A linear actuator beside a fire nozzle slides a sleeve along it, and this bracket joins the actuator's rod to the sleeve. From the sleeve's rear end, its outside is 122 mm in diameter for 74 mm with a wall of 9 mm that may not be pierced; the rod, 20 mm thick, runs parallel 88 mm from the nozzle's axis, comes from the rear and ends at 51 mm, with a 6 mm cross hole at 40 mm. The actuator pushes with 1 kN at most, but a foam tube on the sleeve can pull with 2.15 kN; wet, outdoors, 150 a year.

The 2.15 kN pull acts 27 mm outside the sleeve's skin, so the bracket is tipped by 58 N m as well as pulled. I give it a saddle 34 mm long on the sleeve. Four M4 screws hold it, and the tipping pulls the forward pair with about 1 kN each. Their threads stop inside the sleeve's 9 mm wall.

The screws stand at ±22° on two flats, square to their heads, with 5 mm under each. An arm leads out to a 30 mm boss round the rod.

The rod enters a blind socket of 20.25 mm, so small misalignments don't bend it. An M6 cross screw passes through its eye and threads into the saddle side. At 2.15 kN it sees about 50 MPa in double shear. On the bare round of the boss its 10 mm head would touch only the crest and stand 0.9 mm clear at its sides, so the boss has a spot-face there, 11 mm across and 1.1 mm deep, which leaves 3.8 mm of wall over the socket.

The profile is constant along the nozzle, so outline and socket are milled from 6061 in one set-up. A second faces the part and a jig places the screw holes. It is anodised against the wet.

The model, in build123d:

```python
"""Front bracket. The origin is on the nozzle's axis, z runs forward along it and x points to the rod; the sleeve's rear end is at z = 240."""

from collections import namedtuple
from math import cos, radians, sin
from build123d import *

X = Vector(1, 0, 0)
Z = Vector(0, 0, 1)
COARSE = {3: 0.5, 4: 0.7, 5: 0.8, 6: 1, 8: 1.25, 10: 1.5, 12: 1.75}
POINT = 0.3  # length of a drill's point, in diameters
CUT = Mode.SUBTRACT
Bore = namedtuple("Bore", "at along d depth tap pitch kind", defaults=(0, 0, "drill"))  # tap: depth of thread; kind: drill, ream or flat


def tapped(at, along, d, thread, depth=None, pitch=None):
    pitch = pitch or COARSE[d]
    return Bore(at, along, d, depth or thread + 3 * pitch, thread, pitch)


def spot(at, along, d, depth):
    return Bore(at, along, d, depth, kind="flat")


def polar(r, angle, z=0.0):
    return Vector(r * cos(radians(angle)), r * sin(radians(angle)), z)


def frame(at, z_dir, x_dir=None):
    return Location(Plane(Vector(at), x_dir=x_dir, z_dir=Vector(z_dir)))


def point(place, *at):
    return (place * Pos(*at)).position


def way(place, direction):
    return point(place, Vector(direction)) - place.position


def half(profile):
    """Half section of a round piece through (diameter, z)."""
    return Face(Wire.make_polygon([(d / 2, 0, z) for d, z in profile]))


def spun(profile):
    return Solid.revolve(half(profile), 360, Axis.Z)


def drilled(holes):
    """Drills, taps, reams and spot-faces; threads are plain, at their major diameter."""
    tools = []
    for h in holes:
        core = h.d - h.pitch
        steps = [(h.d, h.tap), (core, h.tap)] if 0 < h.tap < h.depth else []
        end = core if steps else h.d
        tip = 0 if h.kind == "flat" else POINT * end
        tools.append(frame(h.at, h.along) * spun([(0, -0.01), (h.d, -0.01), *steps, (end, h.depth), (0, h.depth + tip)]))
    for tool in tools:
        add(tool, mode=CUT)


COLLAR_D = 122
ACTUATOR_R = 88
BRACKET_SPREAD = 22
BRACKET_T = 5
FRONT_BRACKET, FRONT_SCREWS = (263, 297), (271, 289)


def bracket_screws(heights, r):
    """Each screw's place on the saddle, with its own z outward."""
    return [frame(polar(r, a, z), polar(1, a)) for a in (-BRACKET_SPREAD, BRACKET_SPREAD) for z in heights]


BRACKET_BOSS = 30
ROD_D = 20
FRONT_EYE_Z = 280
EYE_PIN = 6
ROD_END = FRONT_EYE_Z + 11


def bracket_flat(z):
    """Saddle with two flats for its screws, and an arm out to the actuator's axis."""
    r, flat, w, edge = COLLAR_D / 2, COLLAR_D / 2 + BRACKET_T, BRACKET_BOSS / 2, BRACKET_SPREAD + 7
    knee = Vector((flat - w * sin(radians(BRACKET_SPREAD))) / cos(radians(BRACKET_SPREAD)), w)
    side = [polar(r, edge), polar(flat / cos(radians(edge - BRACKET_SPREAD)), edge), knee, Vector(ACTUATOR_R, w)]
    lines = Wire.make_polygon(side, close=False).edges()
    face = Face(Wire([*lines, Edge.make_three_point_arc((ACTUATOR_R, w), (ACTUATOR_R + w, 0), (ACTUATOR_R, -w)), *(e.mirror(Plane.XZ) for e in lines),
                      Edge.make_three_point_arc(polar(r, -edge), (r, 0), polar(r, edge))]))
    return face.fillet_2d(5.5, [face.vertices().sort_by_distance((knee.X, s * w, 0))[0] for s in (-1, 1)]).moved(Pos(0, 0, z))


def bracket_holes(heights):
    return [Bore(p.position, -way(p, Z), 4.5, BRACKET_T + 1) for p in bracket_screws(heights, COLLAR_D / 2 + BRACKET_T)]


ROD_SOCKET = spot((ACTUATOR_R, 0, FRONT_BRACKET[0]), Z, ROD_D + 0.25, ROD_END + 1 - FRONT_BRACKET[0])
ROD_SCREW_SEAT = spot((ACTUATOR_R + BRACKET_BOSS / 2, 0, FRONT_EYE_Z), -X, 11, 1.1)  # a flat on the round boss for the cross screw's 10 mm head
FRONT_BRACKET_HOLES = [*bracket_holes(FRONT_SCREWS), ROD_SCREW_SEAT, Bore((ACTUATOR_R + BRACKET_BOSS / 2, 0, FRONT_EYE_Z), -X, EYE_PIN + 0.2, 8),
                       tapped((ACTUATOR_R - ROD_D / 2 + 1, 0, FRONT_EYE_Z), -X, EYE_PIN, 13, 15)]

with BuildPart() as bracket:
    extrude(bracket_flat(FRONT_BRACKET[0]), FRONT_BRACKET[1] - FRONT_BRACKET[0], dir=Z)
    drilled([ROD_SOCKET, *FRONT_BRACKET_HOLES])

result = bracket.part
```
